Design the pivot for a kick-up fin. It passes through, in this order from starboard: five disc springs in series (20 outside, 10.2 bore, 1.55 free height each), a fixed steel cheek 5 thick with a 10 mm hole, and the fin's acetal root, 14 thick with a 10 mm hole.

The springs must end up 1.25 high each, where they press with 1,300 N, and no one should have to adjust them. An M6 screw runs through the middle, with a 20 mm washer against the fin and a lock nut at the spring end; it is tightened to 7 N m. The fin turns by hand or when it strikes a snag, under water with silt. Two go in each boat, 300 a year.

Length does the adjusting. Five springs at 1.25, the 5 mm cheek and the 14 mm fin add up to 25.25, so that is the shank under the flange. Screw and nut pull tight on the bush, and the springs are squeezed by 5 × 0.3 = 1.5 mm, give or take the thickness of cheek and fin.

The flange is 20 across, to cover the springs, and 2.5 thick. The shank is 9.9, for 0.1 of play in the holes, and the bore of 6.4 clears the screw.

At 7 N m the screw pulls with about 5.8 kN. The springs take 1.3 of it. The rest puts 100 MPa in the wall and about 150 at the chamfered tip, inside the 205 at which 316 yields, so the torque should not be exceeded by much. It is turned and drilled from bar in one piece, then passivated.

CAD program (build123d, mm):

```python
"""Fin bush."""

from build123d import *

M6_RUN = 6.4
FIN_ROOT_T = 14
BRACKET_T = 5
FIN_BORE = 10
FIN_PLAY = 0.1
FIN_FLANGE = (20, 2.5)
DISC_H = 1.25
DISCS = 5
FIN_Y, FIN_FLANGE_Y = -BRACKET_T / 2, BRACKET_T / 2 + DISCS * DISC_H  # the blade's starboard face, and the underside of the bush's flange


def outline(corners):
    """A face through corners (x, y, radius)."""
    with BuildSketch() as face:
        turn = sum(a[0] * b[1] - a[1] * b[0] for a, b in zip(corners, corners[1:] + corners[:1]))
        Polygon(*[c[:2] for c in corners[::1 if turn > 0 else -1]], align=None)
        for x, y, *radius in corners:
            if any(radius):
                fillet(face.vertices().sort_by_distance((x, y, 0))[0], radius[0])
    return face.sketch


def turned(corners):
    """A body of revolution about z through corners (r, z, radius)."""
    with BuildPart() as body:
        revolve(Plane.XZ * outline(corners), Axis.Z)
    return body.part


def flanged(bore, d, length, flange_d, flange_t):
    """A bush with its flange above z = 0 and its shank below."""
    r = d / 2
    return turned([(bore / 2, -length), (r - 0.5, -length), (r, 0.5 - length), (r, 0), (flange_d / 2, 0), (flange_d / 2, flange_t), (bore / 2, flange_t)])


result = flanged(M6_RUN, FIN_BORE - FIN_PLAY, FIN_FLANGE_Y - FIN_Y + FIN_ROOT_T, *FIN_FLANGE)
```
